The forearm of a 5 kg robot arm needs a straight member between two end flanges, with the arm's wires running through it.

Interfaces, the same at both ends and measured from the member's end face:
- Length between the flanges' shoulders: 247 mm.
- Flange spigot: Ø67.8, 28 mm long, to be bonded.
- Two Ø4 pins stand out of the spigot to a radius of 35.6 mm, 3.5 mm from the face and 180° apart, in line from end to end.
- A 1.5 mm snap ring lies in the spigot, 10 to 11.6 mm from the face. It must be closed as the parts slide together, and opens to Ø69.2.
- The adjoining parts are Ø75 outside.

Loads: 220 N m of bending at the worst end when the elbow's brake stops the arm, and 16 N m of twist from the payload and the wrist's own weight. One per arm, 1,000 a year.

A plain extruded tube in 6063-T6 gives a straight, light member with little machining. Ø75 outside continues the line of its neighbours, and the wall is 4 mm.

Each end is bored to Ø68 for 28.5 mm, which leaves 0.1 mm all round for adhesive. The pins enter two keyways, 4.05 mm wide and 6 long, so the ends stay aligned even if the bond fails. 1.3 mm of wall remains outside them.

A groove of Ø69.2, from 9.9 to 11.5 mm, takes the snap ring. The mouth has a 0.9 mm chamfer and opens to Ø69.8, wider than the ring, so pushing the tube on closes it. Once in, the ring can't be reached, so tube and flanges are replaced together.

The groove is the weakest full ring: 220,000 N mm / 11,400 mm³ = 19 MPa, far below the alloy's yield.

The model, in FreeCAD:

```python
"""Forearm tube."""

import math
import FreeCAD as App
import Part
from FreeCAD import Vector

FOREARM = 376
EDGE_BREAK = 0.4  # on cut edges that a hand meets
SEAM = 6.5


class Small:
    """The wrist's joint modules. Only port, from the joint's axis to the face that the forearm meets, sets this tube's length."""
    port = 48


SMALL = Small()
FORE_D = 75
FORE_WALL = 4
ARM_SPIGOT = 28
FORE_SEAT_D = 68
FORE_LEAD_IN = 0.9
FORE_PIN_ANGLES = (90, 270)
LOCK_Z = 10
LOCK_T = 1.5
LOCK_GROOVE_D = 69.2
LOCK_PLAY = 0.1
KEYWAY_W = 4.05
KEYWAY_DEPTH = 2.2
KEYWAY_L = 6
KEYWAY_R = 1.3
ELBOW_REACH = 68
FORE_TUBE_L = FOREARM - ELBOW_REACH - SMALL.port - 2 * SEAM

AXIS = Vector(0, 0, 1)


def chamfered(points):
    """An outline of (r, z) corners; a third number breaks that corner."""
    out = []
    for k, corner in enumerate(points):
        if len(corner) == 2:
            out.append(corner)
            continue
        r, z, size = corner
        for other in (points[k - 1], points[(k + 1) % len(points)]):
            share = size / math.dist((r, z), other[:2])
            out.append((r + (other[0] - r) * share, z + (other[1] - z) * share))
    return out


def half_section(points):
    """The face of a turned shape, to revolve about z."""
    corners = [Vector(r, 0, z) for r, z in chamfered(points)]
    return Part.Face(Part.makePolygon(corners + corners[:1]))


def keyway(seat):
    box = Part.makeBox(8, KEYWAY_W, KEYWAY_L, Vector(seat / 2 + KEYWAY_DEPTH - 8, -KEYWAY_W / 2, 0))
    upright = [e for e in box.Edges if e.BoundBox.ZLength > KEYWAY_L / 2]
    return box.makeFillet(KEYWAY_R, upright)


def keyways(seat, angles, length):
    """Open to both ends of a tube; the far flange is turned over."""
    key = keyway(seat)
    near = [key.rotated(Vector(0, 0, 0), AXIS, a) for a in angles]
    far = [key.rotated(Vector(0, 0, 0), AXIS, -a).translated(Vector(0, 0, length - KEYWAY_L)) for a in angles]
    return near + far


def tube_outline(d, bore, length, seat, lead_in):
    """A tube with a bored seat in each end."""
    end = [(bore / 2, ARM_SPIGOT + 1), (seat / 2, ARM_SPIGOT + 0.5), (seat / 2, 0, lead_in)]
    return [*end, (d / 2, 0, EDGE_BREAK), (d / 2, length, EDGE_BREAK), *[(r, length - z, *edge) for r, z, *edge in end[::-1]]]


LOCK_GROOVE = (LOCK_Z - LOCK_PLAY, LOCK_Z + LOCK_T)
LOCK_GROOVES = [LOCK_GROOVE, tuple(FORE_TUBE_L - z for z in LOCK_GROOVE[::-1])]

outline = tube_outline(FORE_D, FORE_D - 2 * FORE_WALL, FORE_TUBE_L, FORE_SEAT_D, FORE_LEAD_IN)
part = half_section(outline).revolve(Vector(0, 0, 0), AXIS, 360)
for z0, z1 in LOCK_GROOVES:
    part = part.cut(Part.makeCylinder(LOCK_GROOVE_D / 2, z1 - z0, Vector(0, 0, z0)))
for key in keyways(FORE_SEAT_D, FORE_PIN_ANGLES, FORE_TUBE_L):
    part = part.cut(key)

result = part
Part.show(result)
```
